The stem joins a road bicycle's handlebar to its steerer tube. Its height and direction are set first, and then it is locked.

- Steerer: 28.6 mm in diameter, standing 37.5 mm above the hose guide on which the stem rests. A cap presses on the stem's top to preload the bearings, so the steerer must end 2 to 4 mm below it.
- Bar: 31.8 mm at the clamp, centred 110 mm ahead of the steerer and square to it. A separate cap closes the clamp with four M5 screws, 22 mm apart along the bar and 40 mm apart in height.
- The guide has a 3 mm peg, 18 mm behind the steerer's axis and 7 mm to the right.
- Load: 600 N down on the bar, up to 205 mm to one side and 78 mm ahead of the clamp's centre.
- 20,000 a year, used in rain and sweat.

A load of 600 N at 205 mm twists the stem with 123 Nm, so a closed round section suits it best. I forge it in 6061-T6 and bore it from the front, 24 mm wide and 80 mm deep. The shaft is about 32 mm across, with walls of some 4 mm, and the twist gives roughly 25 MPa of shear. Where the bore ends, 159 mm behind the load, bending adds about 40 MPa.

The body is 41 mm high, which leaves the steerer 3.5 mm below the top. Its bore has 0.04 mm of play, so the stem slides while the bearings are preloaded. Then two M5 screws close a 2 mm slit at the back.

The front flares to about 42 x 52 mm to take the four cap screws. It stops 1 mm short of the bar's centre, so the cap grips the bar before the faces meet. A blind hole underneath takes the guide's peg.

The model, in CadQuery:

```python
"""Stem. The origin is on the steerer's axis, 20.5 mm above the hose guide; X points to the rear, Y to the rider's right and Z up the steerer."""

from math import hypot
import cadquery as cq

STEERER_D = 28.6
STEM_H, STEM_LENGTH, STEM_BORE, CLAMP_D, CLAMP_GAP, SLIT = 41, 110, 24, 31.8, 1, 2
STEM_SHAFT = [(-114, -21, 21, 26.5, 0.9), (-99, -21, 21, 26, 0.9), (-82, -17, 17, 18, 0.6), (-66, -16, 16, 16.5, 0.5), (-28, -16, 16, 16.5, 0.5), (-5, -17, 17, 18, 0.5)]
PINCH_X, PINCH_Z, PINCH_SEAT, GUIDE_PEG = 19.5, 12, 6, (18, 7)
FACE_SCREWS = [(y, z) for y in (-11, 11) for z in (-20, 20)]


def outline(points):
    """A closed wire through corners (x, y, radius)."""
    wire = cq.Wire.makePolygon([cq.Vector(x, y) for x, y, _ in points], close=True)
    for x, y, radius in points:
        corner = min(wire.Vertices(), key=lambda v: hypot(v.X - x, v.Y - y))
        wire = wire.fillet2D(radius, [corner])
    return wire


def mirrored(half):
    return half + [(x, -y, radius) for x, y, radius in half[::-1]]


def even(rows, count):
    """Rows at even steps, on curves that pass through the given ones and never overshoot them."""
    steps = [hypot(b[0] - a[0], 2 * max(abs(v - u) for u, v in zip(a[1:], b[1:]))) for a, b in zip(rows, rows[1:])]
    rates = [[(v - u) / h for u, v in zip(a, b)] for a, b, h in zip(rows, rows[1:], steps)]
    slopes = [rates[0], *([2 * p * q / (p + q) if p * q > 0 else 0 for p, q in zip(a, b)] for a, b in zip(rates, rates[1:])), rates[-1]]
    out = []
    for i in range(count):
        s, k = i * sum(steps) / (count - 1), 0
        while k < len(steps) - 1 and s > steps[k]:
            s, k = s - steps[k], k + 1
        t, h = s / steps[k], steps[k]
        out.append([(1 + 2 * t) * (1 - t) ** 2 * a + t * (1 - t) ** 2 * h * p + t * t * (3 - 2 * t) * b + t * t * (t - 1) * h * q
                    for a, b, p, q in zip(rows[k], rows[k + 1], slopes[k], slopes[k + 1])])
    return out


def bow(x, y0, y1, base, h, full):
    """One side of a section across X, with draft at its feet."""
    y, w = (y0 + y1) / 2, (y1 - y0) / 2
    poles = [(w, 0), (w - 0.04 * abs(h), (0.8 + 0.2 * full) * h), ((0.4 + 0.55 * full) * w, (1.2 - 0.1 * full) * h)]
    return cq.Edge.makeBezier([cq.Vector(x, y + a, base + b) for a, b in poles + [(-a, b) for a, b in poles[::-1]]])


def arch(x, y0, y1, base, top, full):
    edge = bow(x, y0, y1, base, top - base, full)
    return cq.Wire.assembleEdges([edge, cq.Edge.makeLine(edge.endPoint(), edge.startPoint())])


face = -STEM_LENGTH + CLAMP_GAP

# Shaft: the upper half of a lofted tube, trimmed at the parting and the clamp face
loft = cq.Solid.makeLoft([arch(x, y0, y1, -0.5, h, full) for x, y0, y1, h, full in even(STEM_SHAFT, 16)])
shaft = (
    cq.Workplane(obj=loft)
    .intersect(cq.Workplane("XY", origin=(face, 0, 0)).box(-face, 60, 40, centered=(False, True, False)))
    .mirror("XY", union=True)
)

# Steerer clamp: a plan drafted both ways from the parting, with round edges
head = (
    cq.Workplane("XY")
    .add(outline(mirrored([(-19.5, -19.5, 19), (9, -19.5, 14), (27, -12, 4)])))
    .toPending()
    .extrude(STEM_H / 2, taper=3)
    .faces(">Z").edges().fillet(1.5)
    .mirror("XY", union=True)
)

# Steerer hole, handlebar seat and bore
steerer = cq.Workplane("XY").circle(STEERER_D / 2 + 0.02).extrude(STEM_H, both=True)
handlebar = cq.Workplane("XZ", origin=(-STEM_LENGTH, 0, 0)).circle(CLAMP_D / 2).extrude(30, both=True)
bore = (
    cq.Workplane("XY", origin=(face, 0, 0))
    .polyline([(0, 0), (0, STEM_BORE / 2), (80, STEM_BORE / 2), (87.2, 0.01), (87.2, 0)])
    .close()
    .revolve(360, (0, 0, 0), (1, 0, 0))
)
slit = cq.Workplane("XY", origin=(20, 0, 0)).box(16, SLIT, STEM_H + 2)
part = shaft.union(head).cut(steerer).cut(handlebar).cut(bore).cut(slit)

# Pinch screws
for d, y in ((9, -PINCH_SEAT), (5.5, 0), (5, 20)):
    part = part.cut(
        cq.Workplane("ZX", origin=(PINCH_X, -20, 0))
        .pushPoints([(-PINCH_Z, 0), (PINCH_Z, 0)])
        .circle(d / 2)
        .extrude(y + 20)
    )

# Guide peg hole
peg = (
    cq.Workplane("XZ", origin=(*GUIDE_PEG, -STEM_H / 2))
    .polyline([(0, 0), (1.5, 0), (1.5, 2.5), (0.01, 3.4), (0, 3.4)])
    .close()
    .revolve(360, (0, 0, 0), (0, 1, 0))
)

# Face screws
screws = cq.Workplane("YZ", origin=(face, 0, 0)).pushPoints(FACE_SCREWS).circle(2.5).extrude(9.5)

result = part.cut(peg).cut(screws)
```
